Floor plate of a bench DNA extractor; every other assembly stands on it. x from the middle, y from the housing's front face, in mm.
- Room inside the skirt: 409 wide, y 16 to 377, corner radii 24 in front, 30 behind.
- M5: feet x ±170, y 32 and 345; portal ±190, 268 and 290; motor bracket 117, 173 and 227.
- M4: liner ±179, 50 and 130; rear wall ±155, 159; earth 145, 330; hood ±197, 70 and 245, its cast inserts up to 0.7 out of place.
- M3: hinges ±105, ±123 and ±141, 24; rail −50, 30 and 70, 200; sensor 3, 247 and 266; heater posts 0 and ±140.5, 34.5 and 125.
- 6 mm stop pins: −63.5 and 73.5, 235; 120 N.
- The open door's tail presses up at y 27 with 880 N.
- The rest weighs 18.7 kg; limit 25 kg in all.
- 300 a year.

The plate has to hold every assembly in its place and keep the instrument under 25 kg. I cut it from 6 mm aluminium 6061-T6. At 407 x 356.5 mm with its corners cut off it weighs 0.144 m² x 6 mm x 2.7 = 2.3 kg, which brings the total to 21 kg. The same plate in steel would weigh 6.8 kg and bring it to 25.5.

Most neighbours are screwed into threads in the plate itself. Its thickness has room for seven turns of an M5 thread (6 / 0.8), so no nuts are needed. The heater posts and the hood are screwed from below, through plain holes. The hood's four holes are 5.5 mm wide for M4 screws, so its inserts may lie 0.75 mm off.

The corners are cut off to clear the skirt's rounded ones. Everything goes straight through the sheet: a laser cuts the outline, and all holes are drilled in one jig, which keeps their spacing true.

CAD program (FreeCAD, mm):

```python
"""Bottom plate."""

import math
import FreeCAD as App
import Part
from FreeCAD import Vector

BASE_Z, BASE_T, BASE_Y = 38.5, 6, (17.5, 374)
FEET = [(x, y) for x in (-170, 170) for y in (32, 345)]
FLOAT_HOLE = 5.5
HINGE_X = 123
HINGE_Y = 13
BACK = 148
POSTS = [(x, y) for x in (-140.5, 0, 140.5) for y in (34.5, 125)]
CARRIAGE_X = -22.5
TRAVERSE = (-8, 48)
RAIL_Y = 200
COLUMN_X, COLUMN_Y, BRACKET_X = (32, 42), (152, 256), 95
PLATE_X = (-30, 45)
PORTAL_X, PORTAL_Y = 174, (260, 298)
BOND_AT = (145, 330)


def grid(xs, ys):
    return [(x, y) for x in xs for y in ys]


PINS = [(CARRIAGE_X + x + end + math.copysign(3, end), 235) for x, end in zip(PLATE_X, TRAVERSE)]  # they meet the carriage plate, never a runner
# Thread diameter and places of each screw
SCREWS = {
    "Hood screw": (4, grid((-197, 197), (70, 245))),
    "Hinge screw": (3, [(x + dx, HINGE_Y + 11) for x in (-HINGE_X, HINGE_X) for dx in (-18, 0, 18)]),
    "Post screw": (3, POSTS),
    "Liner screw": (4, grid((-179, 179), (50, 130))),
    "Wall screw": (4, grid((-155, 155), [BACK + 11])),
    "Base rail screw": (3, [(10 + x, RAIL_Y) for x in (-60, 20, 60)]),
    "Sensor screw": (3, [(CARRIAGE_X + COLUMN_X[0] - 6.5, COLUMN_Y[1] + 0.5 + dy) for dy in (-9.5, 9.5)]),
    "Portal screw": (5, grid((-PORTAL_X - 16, PORTAL_X + 16), (PORTAL_Y[0] + 8, PORTAL_Y[1] - 8))),
    "Bracket screw": (5, grid([BRACKET_X + 22], (RAIL_Y - 27, RAIL_Y + 27))),  # beside the motor
    "Earth screw": (4, [BOND_AT]),
}
CLEARANCE = {3: 3.4}


def bore(spots, d):
    return [Part.makeCylinder(d / 2, BASE_T + 2, Vector(x, y, BASE_Z - 1)) for x, y in spots]


def clear(name):
    d, spots = SCREWS[name]
    return bore(spots, CLEARANCE[d])


def tap(*names):
    """Tapped right through."""
    return [hole for d, spots in map(SCREWS.get, names) for hole in bore(spots, d)]


half = [(186, BASE_Y[0]), (203.5, 48), (203.5, 350), (182, BASE_Y[1])]
corners = half + [(-x, y) for x, y in reversed(half)]
outline = Part.makePolygon([Vector(x, y, BASE_Z) for x, y in corners + corners[:1]])
plate = Part.Face(outline).extrude(Vector(0, 0, BASE_T))
plate = plate.makeFillet(3, [e for e in plate.Edges if e.BoundBox.ZLength > BASE_T / 2])

holes = bore(FEET, 5)
holes += bore(PINS, 6)
holes += bore(SCREWS["Hood screw"][1], FLOAT_HOLE)
holes += clear("Post screw")
holes += tap("Hinge screw", "Liner screw", "Wall screw", "Base rail screw", "Sensor screw", "Portal screw", "Bracket screw", "Earth screw")

result = plate.cut(holes)
Part.show(result)
```
